One end of a robot vacuum's brush roller turns on a small bearing, and we need the plug that joins the two. Datum: the end of the roller's tube, z outward. The tube is ABS, 16 mm outside and 13 inside. Three bristle strips lie in grooves along the roller, with their feet between radii 9.7 and 11.2, and they must not creep out of this end. A 3 x 14 mm steel pin carries the bearing, which has a 3 mm bore and an inner ring of 5.2 mm outside diameter, and sits from z 3 to 7; the pin ends flush with it. The bearing's fixed housing starts at z 2.6. A jammed brush puts up to 10 N on the bearing, at 750 rpm in normal running. Dust and hair. 30,000 a year.

ABS glues well to the ABS tube, so the plug is an ABS moulding with a 7 mm spigot, 12.92 mm in diameter at its root. That leaves a thin film of glue in the 13 mm bore.

The flange is 23 mm across, so it covers the strips' feet and keeps them in. It is 2 mm thick and stays 0.6 mm off the fixed housing. A step of 4.8 mm diameter rises to z 3 and touches only the bearing's inner ring.

The pin has 4 mm in the bearing, so 10 mm are left for the plug. They go into a 3.06 mm bore, glued, in a central boss of 6 mm. The spigot round the boss is hollow, because a solid 13 mm plug would sink and lose its round shape. With 10 N in the middle of the bearing, 2 mm off the step, the long seat has little to carry.

The model, in CadQuery:

```python
"""Brush idler plug."""

import cadquery as cq

THIN = 2
DRAFT = 0.6
LEAD_IN = 0.3
CORNER = 1
RIB_ROOT = 0.5
BRUSH_TUBE = (16, 13)
BEARING_623 = (3, 5.2, 10, 4)
IDLER_PIN_L = 14


def roller_plug(tube, flange):
    """A flange on z = 0 to 2 with a hollow spigot, glued into a tube below it."""
    r = tube[1] / 2 - 0.04
    return (
        cq.Workplane("XZ")
        .polyline([
            (0, THIN), (flange / 2 - 0.1, THIN), (flange / 2, 0), (r, 0), (r - 0.07, -6.5),
            (r - 0.5, -7), (r - 1.6, -7), (r - 1.8, 0), (0, 0),
        ])
        .close()
        .revolve(360, (0, 0), (0, 1))
        .edges("%CIRCLE")
        .edges(cq.selectors.RadiusNthSelector(0))
        .fillet(CORNER)
    )


tube = BRUSH_TUBE
flange = 23

bearing_boss = cq.Workplane("XY", origin=(0, 0, THIN)).circle((BEARING_623[1] - 0.4) / 2).extrude(1, taper=DRAFT)
pin_boss = cq.Workplane("XY").circle(6 / 2).extrude(-8.5, taper=DRAFT)

plug = roller_plug(tube, flange).union(bearing_boss).union(pin_boss)

# the root of the pin boss
plug = (
    plug.edges("%CIRCLE")
    .filter(lambda e: abs(e.Center().z) < 0.001 and abs(e.radius() - 3) < 0.001)
    .fillet(RIB_ROOT)
)

# the pin's blind hole, with a lead-in
plug = (
    plug.copyWorkplane(cq.Workplane("XY", origin=(0, 0, THIN + 1)))
    .hole(BEARING_623[0] + 0.06, IDLER_PIN_L - BEARING_623[3])
    .faces(">Z")
    .edges(cq.selectors.RadiusNthSelector(0))
    .chamfer(LEAD_IN)
)

result = plug
```
